Round cover for the side pods of a small passenger vehicle, four on each, 80 a year.

The pods are white plastic with a flat outer face, at least 155 mm across. On the front pods a locating peg comes through that face and must be hidden. From the pod's centre it lies 49 mm up and 11 mm to the rear. Its hole is 12 mm wide, and its head, 10 mm across, stands 3 mm proud. The rear pods have nothing to hide, but should look the same.

The cover may stand out 10 mm at most, since the vehicle passes narrow doors, and it shouldn't catch on a door frame. No load except a brush with clothing or a wall. It never has to come off in normal service.

The peg's hole reaches 50 + 6 = 56 mm from the pod's centre, so a centred cover must be wider than 112 mm inside. I make it 124 mm across at the foot. With a 1.5 mm wall the inside there is about 120 mm.

It is a shallow dish, 6.5 mm high. The hollow is 5 mm deep and clears the 3 mm peg by 2 mm. A flat disc would rock on the peg.

White ABS is vacuum-formed and trimmed at the rim. One simple plug serves all four, as nothing about the dish is handed. The side leans 45° off upright, which releases it from the plug and lets a door frame slide off, and the outer edge is rounded 5 mm.

A side 15° off upright would be enough for the plug, but not for the door frame. The rounding would end 2.8 mm above the pod's face, and a frame that already rubs on the face would catch below it: it slides up such a side only with friction under tan 15° = 0.27, and painted wood on ABS has about 0.3 to 0.4. At 45° the limit is tan 45° = 1. The inside is still 114 mm across at the top of the peg, whose head needs 2 x (50.2 + 5) = 110 mm, or 112 mm if it lies against the outer edge of its hole.

There are no holes or clips. The rim is glued to the pod's flat face, since the cover stays on for good.

The model, in build123d:

```python
"""Pod disc."""

import math
from build123d import *

DISC_D, DISC_H, DISC_WALL, DISC_DRAFT = 124, 6.5, 1.5, 45  # a door frame slides up the side


def tan(degrees):
    return math.tan(math.radians(degrees))


def half_section(points):
    """The face through points (radius, z), to revolve about Z."""
    return Face(Wire.make_polygon([(r, 0, z) for r, z in points]))


def dish(wall, past=0):
    """A pod's disc as a solid, less a wall."""
    foot, slope = DISC_D / 2 - wall * math.hypot(1, tan(DISC_DRAFT)), tan(DISC_DRAFT)
    with BuildPart() as body:
        revolve(half_section([(0, -past), (foot + past * slope, -past), (foot - (DISC_H - wall) * slope, DISC_H - wall), (0, DISC_H - wall)]), Axis.Z)
        fillet(body.edges().sort_by(Axis.Z)[-1], 5 - wall)
    return body.part


with BuildPart() as disc:
    add(dish(0))
    add(dish(DISC_WALL, 1), mode=Mode.SUBTRACT)  # room for the locating peg

result = disc.part
```
